- The fixed half of a push-pull latch that holds a front plate to a drawer.
- Datum: latch axis and the plate's front face; z forward.
- Plate: oblong hole, finished 6.86 mm wide and 8.86 mm high, sheet 1.06 to 1.30 mm thick. The body snaps in from the front and stays.
- Drawer: wall of 1.5 to 1.7 mm against the plate's back, with a round 8 mm hole. Unlocked, everything behind the plate must pass it.
- Plunger: flat stem 3.2 mm wide (across) and 4.2 mm thick (up), 4.6 mm near the knob. Out, a 0.9 mm neck lies at z = -8.1 to -7.4 with a 4.2 mm bead behind it. Pushed in 3.5 mm, a groove 3.8 mm thick lies there, and the knob rests at z = 8.
- Load: 102 N pulling plate from drawer, locked for years.
- -20 to +60 °C; 8,000 a year.

Acetal, because the part is mostly springs. Two wings catch the plate and two legs catch the drawer, at right angles to each other so that both fit one hole.

The wings' barbs span 7.7 mm and catch 0.42 mm a side behind the sheet. Once the plunger is in, pads on the wings stand 0.1 mm from its stem, so they can't fold out again.

The legs span 7.75 mm when relaxed. Their lips, 1 mm apart, close on the plunger's neck, and the groove holds them 3.8 mm apart when locked. Rooted at the plate they would strain by about 4.5%. They hang from a collar on two posts instead, which starts at z = 5.5, and I estimate just under 3%. A 20 degree cone takes up the wall's tolerance, and the 45 degree step behind it bears the pull.

The mould parts through the wings, and one slide forms the plunger's way.

CAD program (CadQuery, mm):

```python
"""Latch body. Two posts carry the collar, and their wings hold it in the plate; two legs spread and draw the drawer's wall tight."""

from math import radians, tan
import cadquery as cq

DRAFT = 0.5
PLAY = 0.1
FIT = 0.2
ROOT_R = 0.3
SHEET = 1
LATCH_HOLE_W, LATCH_HOLE_L = 7, 9  # oblong: the wings catch on its sides, the legs spread toward its ends
STROKE = 3.5
DRAWER_HOLE, DRAWER_WALL = 8, 1.5  # the drawer has finished holes of this size, in a wall bare or coated
COLLAR_D, COLLAR_Z, COLLAR_T, POST_W = 9.5, 5.5, 2.5, 6
FOOT_D, FOOT_T = 11.5, 1.5
WING_W, WING_GAP, WING_END, WING_TIP_D, PAD_W = 3.4, 5, -3.15, 6.7, 1.2
BARB_D, BARB_LAND, BARB_Z = DRAWER_HOLE - 0.3, 0.3, -1.35  # behind the thickest coated sheet
LEG_W, LEG_D, LEG_TIP_D, LEG_END = 3.2, 6.9, 5.8, -8
CONE_H, CONE_ANGLE = 0.55, 20  # sprung against the hole's far edge, it takes up coats and tolerance
SHOULDER_D, SHOULDER_LAND = DRAWER_HOLE - 0.25, 0.5  # a 45 degree step behind the cone bears a pull
LEG_GAP, ROOT_GAP, FLARE_Z, FLARE_H = 4.4, 4.8, -1, 2
LIP_GAP, LIP_H, LIP_ANGLE, LIP_RAMP = 1, 0.6, 8, 50
KNOB_Z = COLLAR_Z + COLLAR_T + STROKE
LIP_Z = LEG_END + LIP_H


def leg_room():
    """The way of the plunger through the collar and between the legs, narrowing to the lips."""
    top = COLLAR_Z + COLLAR_T
    lip = LIP_GAP / 2 + LIP_H * tan(radians(LIP_ANGLE))
    ramp_z = LIP_Z + (LEG_GAP / 2 - lip) / tan(radians(LIP_RAMP))
    slope = tan(radians(DRAFT))
    return (
        cq.Workplane("YZ")
        .polyline([(0, LEG_END), (LIP_GAP / 2, LEG_END), (lip, LIP_Z), (LEG_GAP / 2 - (FLARE_Z - ramp_z) * slope, ramp_z),
                   (LEG_GAP / 2, FLARE_Z), (ROOT_GAP / 2, FLARE_Z + FLARE_H),
                   (ROOT_GAP / 2 + (top - FLARE_Z - FLARE_H) * slope, top), (0, top)])
        .mirrorY()
        .extrude(LEG_W / 2 + PLAY, both=True)
    )


room, span, cone_z = leg_room(), 2 * KNOB_Z, -SHEET - DRAWER_WALL
cone_r = LEG_D / 2 + CONE_H * tan(radians(CONE_ANGLE))
crest_z = cone_z - CONE_H - (SHOULDER_D / 2 - cone_r)
legs = (
    cq.Workplane("XZ")
    .polyline([(0, LEG_END), (LEG_TIP_D / 2, LEG_END), (SHOULDER_D / 2, crest_z - SHOULDER_LAND), (SHOULDER_D / 2, crest_z),
               (cone_r, cone_z - CONE_H), (LEG_D / 2, cone_z), (LEG_D / 2, -SHEET / 2), (COLLAR_D / 2, FOOT_T),
               (COLLAR_D / 2, COLLAR_Z), (0, COLLAR_Z)])
    .close()
    .revolve(360, (0, 0), (0, 1))
    .intersect(cq.Workplane().box(LEG_W, FOOT_D, span))
)
body = (
    cq.Workplane("XZ")
    .polyline([(0, WING_END), (WING_TIP_D / 2, WING_END), (BARB_D / 2, BARB_Z - BARB_LAND), (BARB_D / 2, BARB_Z), (0, BARB_Z)])
    .close()
    .revolve(360, (0, 0), (0, 1))
    .union(cq.Workplane().slot2D(LATCH_HOLE_L - FIT, LATCH_HOLE_W - FIT, 90).extrude(BARB_Z))
    .intersect(cq.Workplane().box(FOOT_D, WING_W, span))
)
for diameter, height in (FOOT_D, FOOT_T), (COLLAR_D, COLLAR_Z):  # feet and posts
    body = body.union(
        cq.Workplane().circle(diameter / 2).extrude(height)
        .intersect(cq.Workplane().box(2 * diameter, POST_W, span))
    )
wing_room = (
    cq.Workplane(origin=(0, 0, COLLAR_Z - span / 2))
    .box(WING_GAP, 2 * FOOT_D, span)
    .edges("|Y").fillet(ROOT_R)
)
# pads on the wings, close to the plunger's stem, keep the wings from folding
pads = cq.Workplane(origin=(0, 0, WING_END)).box(WING_GAP, PAD_W, BARB_Z - WING_END, centered=(True, True, False))
collar = cq.Workplane(origin=(0, 0, COLLAR_Z)).circle(COLLAR_D / 2).extrude(COLLAR_T)
body = body.cut(wing_room).union(pads).union(collar).union(legs).cut(room)

result = body
```
